Dust and stray light upset the optical encoder on the back of our motor, so it needs a cap. Volume is 800 a year.

Heights are from the motor's back face, centred on the shaft. The circuit board is 48 mm across and lies between 3 and 4.6 mm. Above it turn a code disc and the shaft's end, up to 14 mm. An end plate closes the space at 18.5 mm.

The motor offers two M3 threads, 64 mm apart, left and right of the shaft. At the top edge of the board sits a socket 13.3 wide, up to 8.9 mm high. Its plug slides in from above and reaches 25.8 mm from the axis, so it needs a way out. A second plug stands on the motor's back, its nearest corner 28.6 mm from the axis.

The motor's back reaches roughly 75 °C in continuous duty.

Black polycarbonate stops the light and keeps its shape at 75 °C. The cap is moulded, parted at its rim, with 1° of draft on wall and bore.

The bore is 50 mm at the rim, about 0.9 mm clear of the board all round. The wall is 1.8 mm, which makes the outside 53.6 mm and leaves 1.8 mm to the corner of the second plug.

At 17 mm high, the cap has 15.2 mm of room inside. That is 1.2 mm above the turning shaft, with 1.5 mm left to the end plate.

Two ears, 9 mm wide and as thick as the wall, carry 3.4 mm holes for the M3 screws. A notch in the top side, 15.5 wide at the rim and 10 high, lets the plug through. It narrows upward so that it leaves the mould, and is still 14.6 mm wide at the top of the 13.3 mm socket.

CAD program (build123d, mm):

```python
"""Encoder cap. Keeps dust and light off the code disc"""

import math
from build123d import *

CAP_BORE, CAP_H, CAP_WALL, CAP_SPAN, CAP_EAR_W, CAP_NOTCH, CAP_DRAFT = 50, 17, 1.8, 64, 9, (15.5, 10), 1
CLEAR = {2.5: 2.9, 3: 3.4, 4: 4.5, 5: 5.5, 6: 6.6, 8: 9, 10: 11}
ON_FLOOR = (Align.CENTER, Align.CENTER, Align.MIN)
CUT = Mode.SUBTRACT
CAP_SCREW_AT = [(CAP_SPAN / 2, 0), (-CAP_SPAN / 2, 0)]


def half_section(points):
    """The sketch of a turned shape, from (diameter, z) points."""
    with BuildSketch(Plane.XZ) as sketch:
        Polygon(*[(d / 2, z) for d, z in points], align=None)
    return sketch.sketch


def round_bar(d, z0, z1, at=((0, 0),), mode=Mode.ADD):
    with Locations(*[(x, y, z0) for x, y in at]):
        Cylinder(d / 2, z1 - z0, align=ON_FLOOR, mode=mode)


def drafted_round(d, z0, z1, at, mode=Mode.ADD, draft=0.6):
    """A moulded boss or hole of diameter d at z0, which narrows toward z1."""
    narrow = d - 2 * abs(z1 - z0) * math.tan(math.radians(draft))
    for x, y in at:
        revolve(Pos(x, y) * half_section([(0, z0), (d, z0), (narrow, z1), (0, z1)]), Axis((x, y, 0), (0, 0, 1)), mode=mode)


def cap_body():
    with BuildPart() as body:
        drafted_round(CAP_BORE + 2 * CAP_WALL, 0, CAP_H, [(0, 0)], draft=CAP_DRAFT)
        fillet(body.faces().sort_by(Axis.Z)[-1].edges(), 1.5 * CAP_WALL)
        with BuildSketch():
            SlotCenterToCenter(CAP_SPAN, CAP_EAR_W)
        extrude(amount=CAP_WALL, taper=CAP_DRAFT)
    return body.part


with BuildPart() as room:
    drafted_round(CAP_BORE, 0, CAP_H - CAP_WALL, [(0, 0)], draft=CAP_DRAFT)
    fillet(room.faces().sort_by(Axis.Z)[-1].edges(), CAP_WALL / 2)
with BuildPart() as cap:
    add(cap_body())
    add(room.part, mode=CUT)
    round_bar(CLEAR[3], 0, CAP_WALL, CAP_SCREW_AT, CUT)
    with BuildSketch(Plane.XZ):  # notch for the plug
        Trapezoid(*CAP_NOTCH, 90 - 3 * CAP_DRAFT, align=(Align.CENTER, Align.MIN))
    extrude(amount=-CAP_BORE, mode=CUT)

result = cap.part
```
